Design the work table of a desktop air press. It is also the lid over the electrics, so chips must not fall through. Datum: the ram's axis; x runs back, y sideways, in mm.

- The ram presses down at the datum with up to 2,240 N. The reaction returns through a welded steel column, 80 wide, from x 82 to 157.
- Fixtures: M10 bolts at (-57, ±55). A cup welded below closes each hole.
- Feet: M8 studs at (-57, ±118) and (141, ±124).
- Control box below: 300 wide from its front face at x -85 back to x -5, then 184 wide, rear flange ending at x 162. M5 screws at (-74, ±138) and (154, ±88).
- Two button brackets below: M4 screws at x -44 and -4, y ±135, entering 4.6.
- An M16 × 1.5 blanking plug from below at (64, 0).

Hands slide over the edges all day. We need 300 a year.

The load sets the thickness. 2,240 N at 82 mm is 184 N m where the column begins. If only a strip as wide as the column carried it, a 9.53 mm plate would see 152 MPa, and S235 yields at 235. A 6.35 mm plate would see 342 MPa.

S235 also welds well to the column, and laser cutting gives the outline without tooling. The plate is 250 × 300 mm, flush with the box at the front and, back to x -5, at the sides, and 3 mm past its rear flange. The corners have a 1.5 mm radius, and the upper edge is chamfered 1 mm for the hands.

The M5, M8, M10 and M16 threads go right through. The four M4 holes for the button brackets are blind from below, because their short screws would leave pits for chips in the top. Their thread is 5.7 mm deep, and the drill's point stops 1.7 mm under the top. Two further M5 holes lie at the rear corners, at (154, ±138). No screw uses them, so they stay open and let chips through. The box is only 184 wide there, so these chips land beside it and not in the electrics, but the table should let none through: both holes must be left out.

CAD program (CadQuery, mm):

```python
"""Table."""

import cadquery as cq

SIDES = (-1, 1)
M4 = 4
M5 = 5
M8 = 8
M10 = 10
M16 = 16
PLATE_T = 9.53
SHEET_T = 1.52
TABLE_L = 250
TABLE_W = 300
TABLE_FRONT = -85
CORNER_R, TABLE_CHAMFER = 1.5, 1
TABLE_REAR = TABLE_FRONT + TABLE_L
TABLE_HOLE_X = 64
FIXTURE_X, FIXTURE_Y = -57, 55
FRONT_FOOT_Y, REAR_FOOT_X, REAR_FOOT_Y = 118, 141, 124
EDGE_INSET, CORNER_HOLE_Y, TRAY_HOLE_Y = 11, 138, 88
FIXTURE_HOLES = [(FIXTURE_X, s * FIXTURE_Y) for s in SIDES]
FEET = [(x, s * y) for x, y in ((FIXTURE_X, FRONT_FOOT_Y), (REAR_FOOT_X, REAR_FOOT_Y)) for s in SIDES]
HOUSING_HOLES = [(TABLE_FRONT + EDGE_INSET, s * CORNER_HOLE_Y) for s in SIDES]
TRAY_HOLES = [(TABLE_REAR - EDGE_INSET, s * TRAY_HOLE_Y) for s in SIDES]
REAR_CORNER_HOLES = [(TABLE_REAR - EDGE_INSET, s * CORNER_HOLE_Y) for s in SIDES]
BUTTON_X = -24
STAY_SPAN = 40
STAY_HOLE_AT = 13.5
STAY_Y = TABLE_W / 2 - SHEET_T
STAY_HOLES = [(BUTTON_X + sx * STAY_SPAN / 2, sy * (STAY_Y - STAY_HOLE_AT)) for sy in SIDES for sx in SIDES]
STAY_TAP_DEPTH, STAY_CORE_D, STAY_CORE_DEPTH = 5.7, 3.3, 6.8


def section(*points):
    """Half section (radius, z) of a round piece."""
    return cq.Workplane("XZ").polyline(points).close()


def tapped_end(thread, depth, core_d, core_depth):
    """Half section of a blind tapped hole, from z = 0 upward."""
    return section((0, 0), (thread / 2, 0), (thread / 2, depth), (core_d / 2, depth), (core_d / 2, core_depth), (0, core_depth + 0.3 * core_d))


table = (
    cq.Workplane("XY")
    .pushPoints([(TABLE_FRONT + TABLE_L / 2, 0)])
    .rect(TABLE_L, TABLE_W)
    .extrude(PLATE_T)
    .edges("|Z")
    .fillet(CORNER_R)
    .faces(">Z")
    .chamfer(TABLE_CHAMFER)
)
table = (
    table.faces(">Z")
    .workplane(origin=(0, 0, 0))
    .pushPoints([(TABLE_HOLE_X, 0)])
    .hole(M16)  # M16x1.5 for a plug from below
    .pushPoints(FIXTURE_HOLES)
    .hole(M10)
    .pushPoints(FEET)
    .hole(M8)
    .pushPoints(HOUSING_HOLES + TRAY_HOLES + REAR_CORNER_HOLES)
    .hole(M5)
)

# Blind threads in the underside for the button stays
blind = tapped_end(M4, STAY_TAP_DEPTH, STAY_CORE_D, STAY_CORE_DEPTH).revolve(360, (0, 0), (0, 1))
for x, y in STAY_HOLES:
    table = table.cut(blind.translate((x, y, 0)))

result = table
```
